This is a cover for the motor pod at a drone's arm end: it smooths the rotor wash and keeps spray off the leads. Quantity 160 a year.

Datum is the pod's centre, x outward along the arm, z up.
- Inboard, a 73 mm ring has its face at x = -212.5. From it a 66.8 mm seat stands 8 mm toward you. The 55 mm arm tube runs on from there.
- The pod's metal core is 82 across at both ends and must slide in along z. It has M3 threads on both sides at x = 0, z = ±53.
- A 6 mm pin, 75 long, is driven in along y through the centre after the arm is in.
- Motor leads leave up and down at x = -59.5, three to a motor, each 7.5 thick and 8 apart along y. The blocks that hold them, 24 by 9.5, end 65 mm above and below the centre.
- The motors' undersides slope 4° across the arm. They leave 62 mm above and below the centre, out to 45 mm sideways.

It carries only air load, at up to 32 m/s.

It has a hollow body, a long neck and a blended corner between them, and it bears almost nothing. A mould for that shape would need cores from several sides. At 160 a year I print it in resin and paint it.

The body is an ellipse of 136 by 90 and 120 high, so it stays 2 mm inside the motors' limit. Walls are 2.5, end faces 3. An 82.3 hole runs straight through, so the core slides in endwise.

The neck tapers from 72 at the ring toward 66 at the body, where an 18 mm radius blends it in. Its mouth is bored 67.1 for 9 mm and centres on the seat. With its end on the ring it would have no room to grow. Resin grows about 0.08 mm per metre and degree more than the aluminium arm, so 40 °C of warming adds 0.7 mm over the 212.5, and the print itself may come out 0.4 long. The fit on the core gives only 0.15. So the neck ends 1.5 mm short of the ring, at x = -211, which takes the 1.1 with 0.4 to spare; it still laps the seat by 6.5.

Pads inside the wall bear on the core at the four M3 screws, so tightening doesn't bend the skin. An 8 mm hole on each side lets the pin be driven. Slots of 27 by 11 pass the three leads of each motor; the lead blocks end 5 mm outside the end faces. The slots are centred at x = -58.5, not on the leads at -59.5, where they would cut nearly 1 mm into the 2.5 side wall. The leads reach out to -63.25 and the slots to -64, so 0.75 stays free. Four 4 mm holes sit beside the neck.

CAD program (build123d, mm):

```python
"""Pod fairing."""

from build123d import *

CLEAR = {3: 3.4, 4: 4.5, 5: 5.5, 6: 6.6, 8: 9, 10: 11}  # ISO 273 clearance holes
ROTOR_R = 950
SHELL_END = 732.5
ARM_TIP_R = 36
RING_T = 5
SLEEVE_OUT = 13
FAIRING_SEAT_D = 66.8
NECK_GAP = 1.5  # between neck and ring, for growth with heat and print error
POD_PIN = (6, 75)
POD_A, POD_B, POD_H, POD_WALL, NECK_D, NECK_BLEND = 68, 45, 60, 2.5, 68, 18
CORE_FLANGE_D = 82
POD_SCREW_Z = 53
POD_WINDOW, POD_WINDOW_AT = (27, 11), -58.5  # for the phase leads
POD_HOLE_D, POD_HOLE_GRID = 4, (48, 74)  # four small holes round the neck
MOTOR_D = 152
POD_AT = ROTOR_R - SHELL_END
UP = (Align.CENTER, Align.CENTER, Align.MIN)
DOWN = (Align.CENTER, Align.CENTER, Align.MAX)


def grid(pitch_x, pitch_y):
    return [(x * pitch_x / 2, y * pitch_y / 2) for x in (1, -1) for y in (-1, 1)]


neck = RING_T + NECK_GAP - POD_AT
with BuildPart() as fairing:
    with BuildSketch():
        Ellipse(POD_A, POD_B)
    extrude(amount=POD_H, both=True)
    with Locations(Pos(neck, 0, 0) * Rot(0, 90, 0)):
        Cone(ARM_TIP_R, NECK_D / 2 - 1, -neck - 20, align=UP)
    fillet([edge for edge in fairing.edges() if edge.geom_type == GeomType.BSPLINE], NECK_BLEND)
    fillet(fairing.edges().filter_by(GeomType.ELLIPSE), 2)
    with BuildSketch():
        Ellipse(POD_A - POD_WALL, POD_B - POD_WALL)
    extrude(amount=POD_H - 3, both=True, mode=Mode.SUBTRACT)
    with Locations(*[(0, y, z) for y, z in grid(2 * POD_B - 6, 2 * POD_SCREW_Z)]):  # pads for the screws
        Box(14, 3, 10)
    Cylinder(CORE_FLANGE_D / 2 + 0.15, 3 * POD_H, mode=Mode.SUBTRACT)
    with Locations(Pos(neck, 0, 0) * Rot(0, 90, 0)):
        Cylinder(FAIRING_SEAT_D / 2 + 0.15, SLEEVE_OUT - RING_T + 1, align=UP, mode=Mode.SUBTRACT)
        Cone(ARM_TIP_R - POD_WALL - 0.1, NECK_D / 2 - 1 - POD_WALL, -neck - 20, align=UP, mode=Mode.SUBTRACT)
    with Locations(Plane.XZ):
        Cylinder(POD_PIN[0] / 2 + 1, MOTOR_D, mode=Mode.SUBTRACT)
        with GridLocations(0, 2 * POD_SCREW_Z, 1, 2):
            Cylinder(CLEAR[3] / 2, MOTOR_D, mode=Mode.SUBTRACT)
    with BuildSketch(Plane.XY.offset(POD_H - 4), Plane.XY.offset(-POD_H - 1)):
        with Locations((POD_WINDOW_AT, 0)):
            SlotOverall(*POD_WINDOW, rotation=90)
    extrude(amount=5, mode=Mode.SUBTRACT)
    with Locations(Plane.YZ.offset(-CORE_FLANGE_D / 2)):
        with Locations(*grid(*POD_HOLE_GRID)):
            Cylinder(POD_HOLE_D / 2, POD_A, align=DOWN, mode=Mode.SUBTRACT)

result = fairing.part
```
